A motor on one side of a drive wheel turns the hub gear, and a brake on the other side holds it, all through this shaft. Stations are from the gear-side face of its ball bearing, positive toward the brake.

- Bearing: 15 × 32 × 9 mm, from 0 to 9; it alone locates the shaft.
- Brake hub: 15 mm bore, from 24 to 41, with a 5 × 5 × 12 key.
- Shaft seal: for 19 mm, from −19 to −12.
- Planets: three, 36 teeth, module 1.25, 33.75 mm from the axis, from −33.85 to −23.85.
- Two 12 mm plain bushes between −62.1 and −36.6; a thrust washer meets the gear's end at −34.2.
- Motor coupling: 17-tooth socket, module 0.6, 25°, profile shift 0.35, from −86.5 to −74, bottom at −90.5; the motor may stand slightly out of line.
- 21 Nm at peak, 3,000 rpm; the brake holds 16 Nm.
- In grease up to the seal; 600 a year.

The centre distance gives an 18-tooth sun, too small to bore and key, so it is cut on the shaft. That calls for 16MnCr5, turned, hobbed, case hardened, and ground on journals and seal land.

Diameters step so that each piece slides on from its own end: 11.975 mm in the bushes, 25 mm over the sun, 19 mm under the seal, 15 mm for bearing and brake. The 19 mm land lies just below the sun's tooth roots, so the hob runs out over it. Circlips hold the bearing against its shoulder and the brake hub on both sides.

Behind the 17-tooth spline is a 9 mm neck. It lets the hob run out and the spline follow the motor, and its 20° ramp leads the shaft into the bushes. It is the weakest place: 16 × 21,000 / (π × 9³) = 147 MPa in shear at peak, which this steel carries.

The part in CadQuery (millimetres):

```python
"""Input shaft. Runs from the motor through both stages to the brake; the first sun is cut on it.

z runs toward the brake, with the bearing's gear-side face at z = 50: a station here is the brief's plus 50.
"""

from math import acos, cos, degrees, hypot, pi, radians, sin, tan
import cadquery as cq

BEARING_FIT = 0.01  # on the shaft under a ball bearing: m5, for which the bearing has C3 clearance
JOURNAL_FIT = 0.025  # off the shaft in a wrapped bush: f7, which leaves about 0.05 of play with the bush in an H7 bore
EDGE = 0.5  # lead-in chamfer
LEAD_L, LEAD_DROP = 2.5, 0.9  # 20 degrees, where the shaft seal's lip is led on
PRESSURE_ANGLE = 20
GEAR_FROM = -20
HUB_MODULE = 1.25
HUB_BACKLASH = 0.08
SUN_1 = 18
SUN_1_R = HUB_MODULE * (SUN_1 / 2 + 1)
PLANET_2_W = 20
END_PLAY = 0.15
THRUST_WASHER = (12, 26, 1)  # AS1226
CARRIER_T = 6
PLANET_2_AT = GEAR_FROM + THRUST_WASHER[2] + END_PLAY
POST_TOP = PLANET_2_AT + PLANET_2_W + END_PLAY + THRUST_WASHER[2]
CARRIER_1_AT = POST_TOP + CARRIER_T + 0.7
CARRIER_1_END = CARRIER_1_AT + CARRIER_T
WASHER_SEAT = 0.6
SUN_FLOAT = 0.4
SUN_2_END = CARRIER_1_END - WASHER_SEAT
SUN_1_AT = SUN_2_END + THRUST_WASHER[2] + SUN_FLOAT
SUN_BUSH = (12, 14, 12)
REAR_BEARING, REAR_BEARING_AT = (15, 32, 9), 50
REAR_BEARING_END = REAR_BEARING_AT + REAR_BEARING[2]
REAR_SEAL = (19, 32, 7)
INPUT_SPLINE = (0.6, 17, 0.35, 25)  # module, teeth, shift, pressure angle: full-depth teeth off a gear hob in place of DIN 5480
INPUT_SPLINE_R = INPUT_SPLINE[0] * (INPUT_SPLINE[1] / 2 + INPUT_SPLINE[2] + 1)
INPUT_BACKLASH = 0.08
SHAFT_FROM, SHAFT_TO, SUN_1_W, BRAKE_HUB_AT = -37, 94, 11.5, (74, 91)
NECK_FROM, NECK_TO, NECK_R, NECK_COVE, NECK_RAMP = -26, -17.5, 4.5, 1.5, 20  # lets the hob run out and the spline follow the motor; its ramp leads into the bushes
SHAFT_R, LAND_R, BRAKE_SHAFT_R = (SUN_BUSH[0] - JOURNAL_FIT) / 2, REAR_SEAL[0] / 2, (REAR_BEARING[0] + BEARING_FIT) / 2
SHAFT_LAND = [(LAND_R, SUN_1_AT + SUN_1_W), (LAND_R, REAR_BEARING_AT - LEAD_L), (LAND_R - LEAD_DROP, REAR_BEARING_AT)]
INPUT_SHAFT = [(0, SHAFT_FROM), (INPUT_SPLINE_R, SHAFT_FROM, 1), (INPUT_SPLINE_R, NECK_FROM), (SHAFT_R, NECK_TO), (SHAFT_R, SUN_1_AT), (SUN_1_R, SUN_1_AT, 0.3),
               (SUN_1_R, SUN_1_AT + SUN_1_W, 0.3), *SHAFT_LAND, (BRAKE_SHAFT_R, REAR_BEARING_AT), (BRAKE_SHAFT_R, SHAFT_TO, EDGE), (0, SHAFT_TO)]
CIRCLIP = {12: (11.5, 17), 15: (14.3, 21)}  # DIN 471: groove, outside
CIRCLIP_GROOVE_W = 1.1
SHAFT_CLIPS = (REAR_BEARING_END, BRAKE_HUB_AT[0] - CIRCLIP_GROOVE_W, BRAKE_HUB_AT[1])
KEY = {14: (5, 3, 2.3), 15: (5, 3, 2.3), 19: (6, 3.5, 2.8)}  # DIN 6885: width, depth in shaft, depth in hub
BRAKE_KEY_AT, BRAKE_KEY_L = sum(BRAKE_HUB_AT) / 2, 12


def polar(r, angle):
    return r * cos(radians(angle)), r * sin(radians(angle))


def chamfered(corners):
    """The points of an outline whose corners are (r, z) or (r, z, chamfer)."""
    points = []
    for before, (r, z, *size), after in zip([corners[-1], *corners], corners, [*corners[1:], corners[0]]):
        for near in (before, after) if size else ():
            share = size[0] / hypot(near[0] - r, near[1] - z)
            points.append((r + share * (near[0] - r), z + share * (near[1] - z)))
        if not size:
            points.append((r, z))
    return points


def flank(module, teeth, shift, thinner, root, tip, angle):
    """(radius, angle from the tooth's middle) along an involute flank."""
    pressure = radians(angle)
    base = module * teeth / 2 * cos(pressure)
    half = (pi / 2 + 2 * shift * tan(pressure) - thinner / module) / teeth + tan(pressure) - pressure
    start = max(root, base)
    radii = [start + (tip - start) * (k / 5) ** 1.5 for k in range(6)]
    return [(r, degrees(half - tan(acos(base / r)) + acos(base / r))) for r in radii]


def gear(module, teeth, z, shift=0.0, thinner=HUB_BACKLASH, addendum=1.1, dedendum=1.25, pressure=PRESSURE_ANGLE):
    """The outline of a spur gear at height z, with a tooth on +x; the blank's turned tips trim it."""
    root, tip = module * (teeth / 2 + shift - dedendum), module * (teeth / 2 + shift + addendum)
    side, step = flank(module, teeth, shift, thinner, root, tip, pressure), 360 / teeth
    foot = side[0][1]
    outline = cq.Workplane("XY", origin=(0, 0, z)).moveTo(*polar(root, -foot))
    for middle in (k * step for k in range(teeth)):
        rising = [polar(r, middle - angle) for r, angle in side]
        falling = [polar(r, middle + angle) for r, angle in reversed(side)]
        if side[0][0] > root:
            outline = outline.lineTo(*rising[0])
        outline = (
            outline.spline(rising[1:], includeCurrent=True)
            .threePointArc(polar(tip, middle), falling[0])
            .spline(falling[1:], includeCurrent=True)
        )
        if side[0][0] > root:
            outline = outline.lineTo(*polar(root, middle + foot))
        outline = outline.threePointArc(polar(root, middle + step / 2), polar(root, middle + step - foot))
    return outline.close()


def spline_gaps(spline, z, length, thinner):
    """What is cut away round a splined shaft, from height z."""
    module, teeth, shift, pressure = spline
    teeth_kept = gear(module, teeth, z, shift, thinner, pressure=pressure).extrude(length)
    return cq.Workplane("XY", origin=(0, 0, z)).circle(module * teeth).extrude(length).cut(teeth_kept)


def key_seat(shaft, z, length):
    """The floor of a shaft's key seat toward +x."""
    width, depth, _ = KEY[shaft]
    return cq.Workplane("YZ", origin=(shaft / 2 - depth, 0, 0)).center(0, z).slot2D(length, width, 90)


def neck_path(r):
    """(radius, station) along the neck's floor and up its ramp, for the middle of the cove."""
    rise = SHAFT_R + 1 - r
    return [(r, NECK_FROM + NECK_COVE), (r, NECK_TO), (r + rise, NECK_TO + rise / tan(radians(NECK_RAMP)))]


floor = [(r + NECK_COVE, z) for r, z in neck_path(NECK_R)]
neck = (
    cq.Workplane("XZ")
    .polyline([*floor, (floor[-1][0], floor[0][1])])
    .close()
    .offset2D(NECK_COVE)
    .revolve(360, (0, 0, 0), (0, 1, 0))
)
shaft = (
    cq.Workplane("XZ")
    .polyline(chamfered(INPUT_SHAFT))
    .close()
    .revolve(360, (0, 0, 0), (0, 1, 0))
    .cut(neck)
    .intersect(gear(HUB_MODULE, SUN_1, SHAFT_FROM - 1).extrude(SHAFT_TO - SHAFT_FROM + 2))
    .cut(spline_gaps(INPUT_SPLINE, SHAFT_FROM, NECK_TO - SHAFT_FROM, INPUT_BACKLASH))
)
for z in SHAFT_CLIPS:
    groove = cq.Workplane("XY", origin=(0, 0, z)).circle(BRAKE_SHAFT_R).circle(CIRCLIP[15][0] / 2).extrude(CIRCLIP_GROOVE_W)
    shaft = shaft.cut(groove)
shaft = shaft.cut(key_seat(REAR_BEARING[0], BRAKE_KEY_AT, BRAKE_KEY_L).extrude(BRAKE_SHAFT_R))

result = shaft
```
